Design a drive wheel, less its tyre, for a classroom robot. There are two per robot, so 40,000 a year.

It sits on a servo's shaft. Datum is where the shaft's teeth begin, outward positive. The spline has 21 teeth, 4.8 mm over the tips and 4.3 mm at the roots, and is 3.1 mm long. The shaft has a 1.6 mm pilot hole, 6 mm deep, for a 2 mm tapping screw 6 mm long with a 3.8 mm head. The servo's housing ends 0.4 mm inward of the datum.

The tyre is soft rubber, 7.5 mm wide, centred 3.7 mm outward. Its free bore is 28.2 mm, and it wants about 0.8 mm of stretch. Inside, at mid-width, is a groove 0.7 mm deep, 2.4 mm wide at the bore and 1.2 mm at the bottom.

The stalled servo gives 0.09 N m, and someone leaning on the robot can put 8 N on one wheel. A child fits it by hand.

Fine teeth inside a hub, 40,000 times a year, mean injection moulding. Polycarbonate is tough enough for teeth and thin spokes in a toy that gets dropped.

The socket copies the spline with a 0.03 mm press, so it pushes on by hand. A cone at its mouth guides it. Stall torque puts 0.09 N m / 2.4 mm = 38 N on the ring of teeth, under 2 N each. Beyond them a 1 mm web with a 2.2 mm hole takes the screw's head, which only keeps the wheel on.

The rim is 29 mm in diameter and 7 mm wide, with a bead that fills the tyre's groove. The wheel is a cup open to the outside. Four spokes, 2.6 mm wide and 2.4 mm thick, lie at its inner face and flare into the hub.

The mould parts at the bead, the widest point, and the rim falls away from it on both sides. The teeth form in one half, the cup and windows in the other. Polycarbonate wants about 1 degree of draft; with none, the sides of the spokes, the windows' ends at the rim and the outside of the hub would drag on the mould. So the windows widen outward all round, and the hub narrows away from the spokes, by 1 degree a side. That is 0.04 mm over the spokes' 2.4 mm, and leaves them 2.5 mm wide at their outer side.

The model, in build123d:

```python
"""Wheel. A cup that opens outward, along z; the origin is the middle of the rim."""

from math import cos, hypot, pi, radians, sin, tan
from build123d import *

DRAFT = 0.6  # degrees; the rim has twice this outside, and inside beyond the spokes
WINDOW_DRAFT = 1  # degrees, all round the windows and on the hub's outside
RIM_D, RIM_BORE, RIM_W = 29, 25.5, 7
BEAD_W, BEAD_H = 2.4, 0.7  # the bead that keeps the tyre on its rim
SPOKES, SPOKE_W, SPOKE_T, SPOKE_ROOT_R, SPOKE_TIP_R, WEB_R = 4, 2.6, 2.4, 4.8, 1.2, 0.8
HUB_D, HUB_PROUD, HUB_WEB, HUB_HOLE = 7.4, 0.2, 1, 2.2
HUB_MOUTH_D, HUB_LEAD_IN, WINDOW_D = 5.2, 0.6, 25.4
SPLINE_D, SPLINE_ROOT, SPLINE_TEETH, SPLINE_L, SPLINE_GRIP = 4.8, 4.3, 21, 3.1, 0.03
SLOPE = tan(radians(DRAFT))
UP = (Align.CENTER, Align.CENTER, Align.MIN)


def corners(sketch, test):
    return [v for v in sketch.vertices() if test(v.X, v.Y)]


def near(a, b):
    return abs(a - b) < 0.01


def spline_outline(grip=0):
    """The servo's serrated shaft, less a press fit on the diameter."""
    radii = ((SPLINE_D - grip) / 2, (SPLINE_ROOT - grip) / 2)
    return [(radii[k % 2] * cos(k * pi / SPLINE_TEETH), radii[k % 2] * sin(k * pi / SPLINE_TEETH)) for k in range(2 * SPLINE_TEETH)]


inner, lean = -RIM_W / 2, SLOPE * 2
hub_z, web_z, edge_r = inner - HUB_PROUD, inner + SPOKE_T, RIM_D / 2 - lean * (RIM_W - BEAD_W) / 2
hub_top, hub_lean = hub_z + SPLINE_L + HUB_WEB, tan(radians(WINDOW_DRAFT))
with BuildPart() as wheel:
    with BuildSketch(Plane.XZ) as section:
        Polygon((HUB_HOLE / 2, hub_z), (HUB_D / 2 - hub_lean * HUB_PROUD, hub_z), (HUB_D / 2, inner), (edge_r, inner), (RIM_D / 2, -BEAD_W / 2), (RIM_D / 2 + BEAD_H, -BEAD_W / 4),
                (RIM_D / 2 + BEAD_H, BEAD_W / 4), (RIM_D / 2, BEAD_W / 2), (edge_r, -inner), (RIM_BORE / 2 + lean * (RIM_W - SPOKE_T), -inner),
                (RIM_BORE / 2, web_z), (HUB_D / 2, web_z), (HUB_D / 2 - hub_lean * (hub_top - web_z), hub_top), (HUB_HOLE / 2, hub_top), align=None)
        fillet(corners(section, lambda r, z: near(z, web_z)), WEB_R)
    revolve(axis=Axis.Z)
    with BuildSketch(Plane.XY.offset(inner)) as windows:
        Circle(WINDOW_D / 2)
        with PolarLocations(0, SPOKES // 2, angular_range=180):
            Rectangle(RIM_D, SPOKE_W, mode=Mode.SUBTRACT)
        fillet(corners(windows, lambda x, y: hypot(x, y) < SPOKE_W), SPOKE_ROOT_R)
        fillet(corners(windows, lambda x, y: near(hypot(x, y), WINDOW_D / 2)), SPOKE_TIP_R)
    extrude(amount=RIM_W, taper=-WINDOW_DRAFT, mode=Mode.SUBTRACT)
    with Locations((0, 0, hub_z)):
        Cone(HUB_MOUTH_D / 2, HUB_MOUTH_D / 2 - HUB_LEAD_IN, HUB_LEAD_IN, align=UP, mode=Mode.SUBTRACT)
    with BuildSketch(Plane.XY.offset(hub_z)):
        Polygon(*spline_outline(SPLINE_GRIP), align=None)
    extrude(amount=SPLINE_L, mode=Mode.SUBTRACT)

result = wheel.part
```
